Please design the stand that ties one sprung drive wheel to the chassis of an indoor robot. We need 200 a year.

Datum: wheel axle at the gearhead's face; x fore and aft, v up, z outward.

- Chassis plate: top at v = -31, open at least between x = ±44 for the gearhead, M5 threads at x = ±75, z = 0 and -16.
- Gearhead: x ±40, v -25 to 55, from z = 0 inward to -50. It moves 9 mm down and 1 mm up.
- Slide carriage: fixed to your part at z = -28, four M4 threads 26 x 26 mm about v = 91.
- Two 13 mm springs push up with 27 N each at v = 162, x = ±32, z = -14, round 8 mm bolts. The bolts' heads, underside at v = 175, must land on your part after the 9 mm drop.
- A rubber buffer with an M6 stud stands between them at x = 0, under v = 162. The stud screws into an M6 clinch nut pressed into your part from below (8.7 mm hole), which sets the buffer's height.
- The wheel starts at z = 12.

Worst load: 392 N upward at the tyre's middle, z = 32.

The stand has to straddle a moving gearhead and hold a slide, two springs and a buffer in line. One piece of 4 mm 5052-H32 sheet, laser cut and bent, does all of it without welding.

It is a channel 120 mm wide, open to the wheel and ending at z = 7, 5 mm short of it. An arch 84 mm wide, up to v = 60, leaves the gearhead 2 mm at each side and 4 mm above at its highest. The web over the arch takes the carriage, and feet bent outward take the four M5 screws.

The roof is bent from the web. Its 4 mm thickness puts its top at v = 166, so the bolts' heads land after 9 mm. Buffer and springs together lift it with at most the wheel's 392 N, 16 mm from the middle of the web: 6,270 N mm / 256 mm³ = 25 MPa, far below yield. Its holes lie near that bend, so they are cut small and drilled to size after bending.

The feet work harder: the wheel's load lies outside them and tips them about their inner ends, at z = -23. If the two outer screws alone hold it, each pulls 392 N x 55 / 23 / 2 = 469 N, 11 mm from the foot's bend. On half the foot's width, 15 mm, that makes 5,160 N mm / 40 mm³ = 129 MPa, two thirds of the yield of 193 MPa.

The part in CadQuery (millimetres):

```python
"""Drive tower. A channel that stands astride the gearhead. Its web carries the carriage, its roof the springs and the buffer."""

import cadquery as cq

SKIRT_Z = 45
WHEEL_D = 150
AXLE_Z = WHEEL_D / 2
BASE_TOP = SKIRT_Z - 1  # top of the chassis plate, above the floor
DRIVE_T = 4
CARRIAGE_PITCH = 26
GUIDE_H = 28
ARCH_V = 60
CARRIAGE_V = 91
ROOF_V = 162
TOWER_W, TOWER_D, TOWER_FOOT, TOWER_FOOT_W, TOWER_PITCH = 120, 39, 24, 30, (150, 16)
MOTOR_PLATE_W = 84
SPRING_BOLT_HOLE = 9
SPRING_PITCH = 64
CLEAR = {2: 2.4, 2.5: 2.9, 3: 3.4, 4: 4.5, 5: 5.5, 6: 6.6}  # ISO 273 clearance holes
CLINCH_HOLE = {3: 4.2, 4: 5.4, 5: 6.4, 6: 8.7}

TOWER_BACK, TOWER_FLOOR = -GUIDE_H - DRIVE_T, BASE_TOP - AXLE_Z
TOWER_FRONT = TOWER_BACK + TOWER_D
BUFFER_AT = (0, -GUIDE_H / 2)

t, side, low = DRIVE_T, TOWER_W / 2, TOWER_FLOOR + 3 * DRIVE_T
bend = 2 * t  # outside radius; the inside radius is t

tower = (
    cq.Workplane("XZ", origin=(0, low, 0))
    .moveTo(-side, TOWER_FRONT)
    .lineTo(-side, TOWER_BACK + bend)
    .tangentArcPoint((-side + bend, TOWER_BACK), relative=False)
    .lineTo(side - bend, TOWER_BACK)
    .tangentArcPoint((side, TOWER_BACK + bend), relative=False)
    .lineTo(side, TOWER_FRONT)
    .lineTo(side - t, TOWER_FRONT)
    .lineTo(side - t, TOWER_BACK + bend)
    .tangentArcPoint((side - bend, TOWER_BACK + t), relative=False)
    .lineTo(-side + bend, TOWER_BACK + t)
    .tangentArcPoint((-side + t, TOWER_BACK + bend), relative=False)
    .lineTo(-side + t, TOWER_FRONT)
    .close()
    .extrude(low - ROOF_V + 2 * t)
)

arch = cq.Workplane("XY").rect(MOTOR_PLATE_W, 2 * ARCH_V).extrude(TOWER_BACK).edges("|Z").fillet(6)
carriage_bolts = (
    cq.Workplane("XY", origin=(0, CARRIAGE_V, 0))
    .rarray(CARRIAGE_PITCH, CARRIAGE_PITCH, 2, 2)
    .circle(CLEAR[4] / 2)
    .extrude(TOWER_BACK)
)
tower = tower.cut(arch).cut(carriage_bolts)

# feet
foot = (
    cq.Workplane("XY", origin=(0, 0, TOWER_FRONT))
    .moveTo(side - t, low)
    .lineTo(side - t, TOWER_FLOOR + bend)
    .tangentArcPoint((side - t + bend, TOWER_FLOOR), relative=False)
    .lineTo(side + TOWER_FOOT, TOWER_FLOOR)
    .lineTo(side + TOWER_FOOT, TOWER_FLOOR + t)
    .lineTo(side - t + bend, TOWER_FLOOR + t)
    .tangentArcPoint((side, TOWER_FLOOR + bend), relative=False)
    .lineTo(side, low)
    .close()
    .extrude(-TOWER_FOOT_W)
)
foot_holes = (
    cq.Workplane("XZ", origin=(0, TOWER_FLOOR + t, TOWER_FRONT - TOWER_FOOT_W / 2))
    .rarray(*TOWER_PITCH, 2, 2)
    .circle(CLEAR[5] / 2)
    .extrude(t)
)
tower = tower.union(foot).union(foot.mirror("YZ")).cut(foot_holes)

# roof
roof = (
    cq.Workplane("YZ")
    .moveTo(ROOF_V - 2 * t, TOWER_BACK)
    .lineTo(ROOF_V + t - bend, TOWER_BACK)
    .tangentArcPoint((ROOF_V + t, TOWER_BACK + bend), relative=False)
    .lineTo(ROOF_V + t, 0)
    .lineTo(ROOF_V, 0)
    .lineTo(ROOF_V, TOWER_BACK + bend)
    .tangentArcPoint((ROOF_V + t - bend, TOWER_BACK + t), relative=False)
    .lineTo(ROOF_V - 2 * t, TOWER_BACK + t)
    .close()
    .extrude(TOWER_W / 2 - 3 * t, both=True)
)
roof_holes = (
    cq.Workplane("XZ", origin=(0, ROOF_V + t, 0))
    .pushPoints([BUFFER_AT])
    .circle(CLINCH_HOLE[6] / 2)
    .extrude(t)
    .union(
        cq.Workplane("XZ", origin=(0, ROOF_V + t, 0))
        .pushPoints([(s * SPRING_PITCH / 2, BUFFER_AT[1]) for s in (1, -1)])
        .circle(SPRING_BOLT_HOLE / 2)
        .extrude(t)
    )
)
tower = tower.union(roof).cut(roof_holes)

result = tower
```
